This part holds twelve keystone jacks behind a patch panel's face, in six stacked pairs. Datum: the inner edge of the first window, on the back of the face; x runs outward, y up. Windows are 24.5 wide and repeat every 31.6. The frame's flanges leave y ±20.55. Jacks enter from behind into 19.2 x 14.9 openings in a 1.5 mm wall, and are up to 17.8 wide. Plugs must lean outward by at least 20° and push with 50 N. Jack shields earth through this part, to an M4 press-in stud at x −11.

It is riveted on 2.5 mm pins at x −2.75, then every 31.6, and at x 190.5. On that last pin a 0.25 mm spring lies underneath; keep x 186.3 to 194.5 clear of it beyond y ±10. Past x 187, stay within 2 mm of the face. The same part, turned half round, must serve the other bank. Indoors; 40,000 a year.

Jack latches fix the wall at 1.5 mm, and the shields need bare metal, so this is DC01 sheet with nickel plating.

Two upright openings with a 3 mm web would take 41.4 mm of the 41.1 available. I lay the jacks on their sides at a pitch of 17.9 mm, which leaves 0.1 mm between the widest. Each seat is 25.6 mm long and slopes at 30°. Neighbouring jacks are then 31.6 × cos 30° = 27.4 mm apart along the slope and clear the next seat; beyond about 36° they would not.

A return wall climbs back to the face and ends upright, which leaves a flat land about 4 mm long for each pin. Side walls folded from the seat close the pocket and stiffen it.

With 36 bends a piece, a progressive die is the only sensible process. The 2.8 mm pin holes are drilled after forming, so they keep their pitch. The outer lug narrows to 15 mm beside the spring and is set back by its thickness. The outline is symmetrical about y 0, so it fits both banks.

The inner lug is 18.5 mm long, which puts its end 7.5 mm from the centre of the stud's hole. Makers of M4 press-in studs ask for about 7.2 mm, as a nearer edge bulges and grips the stud less; a 17 mm lug would give only 6 mm.

The earth lead's ring terminal points out past this end. Its sleeve starts 7 mm from the stud's centre and hangs 0.5 mm below the ring, so it would foul the last 0.5 mm of the lug. I ask the earth joint's designer to put the plain M4 washer, 0.8 mm thick, beneath the ring instead of on top of it. The sleeve then clears the lug by 0.3 mm, and the stack on the stud is no taller.

The part in CadQuery (millimetres):

```python
"""Jack holder."""

from math import cos, radians, sin, tan
import cadquery as cq

T = 1.5
SOFT_R = 0.8
SOFT_BEND = SOFT_R + T
MID_R = SOFT_R + T / 2
RELIEF_IN = 0.8
CORNER_R = 0.8
WINDOWS = 6
WINDOW_PITCH = 31.6
WINDOW_W = 24.5
PORT = (19.2, 14.9)  # keystone opening, in the wall of 1.5 that a jack's latch grips; the jack lies on its side
PORT_PITCH = 17.9
SLOPE, SEAT, SEAT_LEAD = 30, 25.6, 0.3
HOLDER_W = 40.6  # lies between the frame's flanges
STRIP_W = HOLDER_W - 2 * SOFT_BEND
CHEEK_FROM, CHEEK_GAP = 5, 0.5  # along the seat, and to the back of the face
INNER_LUG, OUTER_LUG = 18.5, 11  # the inner lug ends 7.5 from the stud's centre
LUG_STUB, LUG_W = 3.8, 15  # the outer lug narrows to pass the spring
POST_HOLE = 2.8
POST_X, END_POST_X = -2.75, 190.5  # before each window, and in the outer lug
SPRING_T = 0.25
STUD_X = -11
STUD_D = 4
SEAT_END = (SEAT * cos(radians(SLOPE)) - SEAT_LEAD, -T / 2 - SEAT * sin(radians(SLOPE)))
WALL_X = WINDOW_W + T / 2
KINK_Z = SEAT_END[1] + (WALL_X - SEAT_END[0]) / tan(radians(SLOPE))
POCKET = [(-SEAT_LEAD, -T / 2), SEAT_END, (WALL_X, KINK_Z), (WALL_X, -T / 2)]
BANK_L = (WINDOWS - 1) * WINDOW_PITCH + WINDOW_W
POCKETS = [(x + i * WINDOW_PITCH, z) for i in range(WINDOWS) for x, z in POCKET]
HOLDER_LINE = [(-INNER_LUG, -T / 2), *POCKETS[:-1], *[(x, -T / 2 - SPRING_T) for x in (POCKETS[-1][0], BANK_L + OUTER_LUG)]]  # the outer lug lies on the spring
POSTS = [POST_X + i * WINDOW_PITCH for i in range(WINDOWS)]
SEAT_FLAT = (MID_R * tan(radians(SLOPE / 2)), SEAT - MID_R)  # between the seat's two bends
PORT_X = sum(SEAT_FLAT) / 2
CHEEK_X = (CHEEK_FROM, SEAT_FLAT[1] - RELIEF_IN)
CHEEK = [(x, x * tan(radians(SLOPE)) + (T / 2 - CHEEK_GAP) / cos(radians(SLOPE))) for x in CHEEK_X]  # along and above the seat
CHEEK += [(SEAT, CHEEK[1][1] - (SEAT - CHEEK_X[1]) / tan(radians(SLOPE))), (SEAT, MID_R)]  # closes the corner at the wall


def bent(line, t, radius):
    """Section of a sheet about its middle line."""
    points = [cq.Vector(*p) for p in line]
    runs = [(b - a).normalized() for a, b in zip(points, points[1:])]
    stations = [(points[0], runs[0])]
    for p, u, v in zip(points[1:], runs, runs[1:]):
        setback = (radius + t / 2) * tan(u.getAngle(v) / 2)
        stations += [(p - u * setback, u), (p + v * setback, v)]  # start and end of the bend
    stations.append((points[-1], runs[-1]))

    left = [(p.x - u.y * t / 2, p.y + u.x * t / 2) for p, u in stations]
    right = [(p.x + u.y * t / 2, p.y - u.x * t / 2) for p, u in reversed(stations)]
    section = cq.Workplane("XZ").moveTo(*right[-1])
    for side in (left, right):
        section = section.lineTo(*side[0])
        for start, end in zip(side[1:-1:2], side[2:-1:2]):
            section = section.lineTo(*start).tangentArcPoint(end, relative=False)
        if side is left:
            section = section.lineTo(*side[-1])
    return section.close()


seats = [cq.Location((i * WINDOW_PITCH - SEAT_LEAD, 0, -T / 2), (0, SLOPE, 0)) for i in range(WINDOWS)]

# folded up from both sides of a seat
HALF = cos(radians(45))
fold = (
    cq.Workplane("YZ", origin=(CHEEK_X[0], STRIP_W / 2, MID_R))
    .moveTo(0, -SOFT_BEND)
    .threePointArc((SOFT_BEND * HALF, -SOFT_BEND * HALF), (SOFT_BEND, 0))
    .lineTo(SOFT_R, 0)
    .threePointArc((SOFT_R * HALF, -SOFT_R * HALF), (0, -SOFT_R))
    .close()
    .extrude(CHEEK_X[1] - CHEEK_X[0])
)
cheeks = (
    cq.Workplane("XZ", origin=(0, HOLDER_W / 2, 0))
    .polyline([*CHEEK, (CHEEK_X[0], MID_R)])
    .close()
    .extrude(T)
    .edges("|Y and (not (<X and <Z))")
    .fillet(CORNER_R)
    .union(fold)
    .mirror("XZ", union=True)
)
ports = (
    cq.Workplane("XY")
    .pushPoints([(PORT_X, PORT_PITCH / 2), (PORT_X, -PORT_PITCH / 2)])
    .rect(*PORT)
    .extrude(T, both=True)
)

holder = bent(HOLDER_LINE, T, SOFT_R).extrude(STRIP_W / 2, both=True)
for seat in seats:
    holder = holder.union(cheeks.val().moved(seat)).cut(ports.val().moved(seat))

lug_sides = (
    cq.Workplane("XY")
    .pushPoints([(BANK_L + LUG_STUB + OUTER_LUG / 2, s * (STRIP_W + LUG_W) / 4) for s in (-1, 1)])
    .rect(OUTER_LUG, (STRIP_W - LUG_W) / 2)
    .extrude(-2 * T)
)
post_holes = (
    cq.Workplane("XY")
    .pushPoints([(x, 0) for x in (*POSTS, END_POST_X)])
    .circle(POST_HOLE / 2)
    .extrude(-2 * T)
)
stud_hole = cq.Workplane("XY").center(STUD_X, 0).circle(STUD_D / 2).extrude(-2 * T)

result = holder.cut(lug_sides).cut(post_holes).cut(stud_hole)
```
